Amplifiers in the base of a placing machine need forced air, through a removable panel at the rear; 300 a year. It closes an opening 656 mm wide and 348 mm high in a sheet. Datum: the opening's centre. That sheet has M4 threads at x ±339, y ±140. Cabinets on both sides leave 752 mm between them, and the panel must come straight out. Two 120 mm fans, 160 g each, hang on its inner side at x ±120, y 60, on M4 screws 105 mm apart both ways, which go in from inside. Air must also pass below the fans. Mains is live behind the panel, so no finger may enter. Dry indoor air.

The panel carries 320 g and otherwise only keeps fingers out, so a flat 2 mm DC01 sheet without folds will do. It is laser-cut and zinc-plated. At 700 x 372 mm it laps the opening by 22 mm at the sides and 12 mm above and below, and leaves 26 mm to each cabinet.

All openings are slots 6 mm high, too narrow for a finger. In front of each fan eleven of them, at 10 mm pitch, follow a circle of 57 mm radius and give about 6,000 mm². Below, five columns of five slots, each 90 mm long, give 13,300 mm², a little more than both fans together, so they do not throttle them.

The fans screw into self-clinching M4 nuts, so they come out with the panel and can be changed on a bench.

CAD program (CadQuery, mm):

```python
"""Fan panel. y is the height above the floor, so the opening's centre lies at x 0, y 420; z = 0 is the inner face."""

import math
import cadquery as cq

CLEAR = {2.5: 2.9, 3: 3.4, 4: 4.5, 5: 5.5, 6: 6.6, 8: 9, 10: 11, 12: 13.5}  # ISO 273 medium
CLINCH = {4: (5.4, 7.9), 5: (6.4, 8.7)}  # shank and body of self-clinching nuts


def square(a, b=None, at=(0, 0)):
    """The four corners of a hole pattern."""
    return [(at[0] + i * a / 2, at[1] + j * (a if b is None else b) / 2) for i in (-1, 1) for j in (-1, 1)]


def row(pitch, count):
    return [pitch * (k - (count - 1) / 2) for k in range(count)]


SKIN = 2
FANS = ((-120, 480), (120, 480))
FAN_PANEL_X, FAN_PANEL_Z, FAN_PANEL_LAP = 350, (234, 606), 22  # it comes out between the cabinets

FAN_SCREWS = [point for fan in FANS for point in square(105, at=fan)]
FAN_PANEL_SCREWS = [(x, z) for x in row(2 * FAN_PANEL_X - FAN_PANEL_LAP, 2) for z in (280, 560)]


def make_fan_panel():
    panel = (
        cq.Workplane("XY")
        .moveTo(0, sum(FAN_PANEL_Z) / 2)
        .rect(2 * FAN_PANEL_X, FAN_PANEL_Z[1] - FAN_PANEL_Z[0])
        .extrude(SKIN)
        .edges("|Z")
        .fillet(4)
    )
    for v in row(10, 11):
        chord = round(2 * math.sqrt(57 ** 2 - v * v))
        panel = panel.pushPoints([(u, z + v) for u, z in FANS]).slot2D(chord, 6).cutThruAll()
    return (
        panel.pushPoints([(u, z) for u in row(110, 5) for z in range(260, 330, 16)])
        .slot2D(90, 6)
        .cutThruAll()
        .pushPoints(FAN_PANEL_SCREWS)
        .circle(CLEAR[4] / 2)
        .cutThruAll()
        .pushPoints(FAN_SCREWS)
        .circle(CLINCH[4][0] / 2)
        .cutThruAll()
    )


result = make_fan_panel()
```
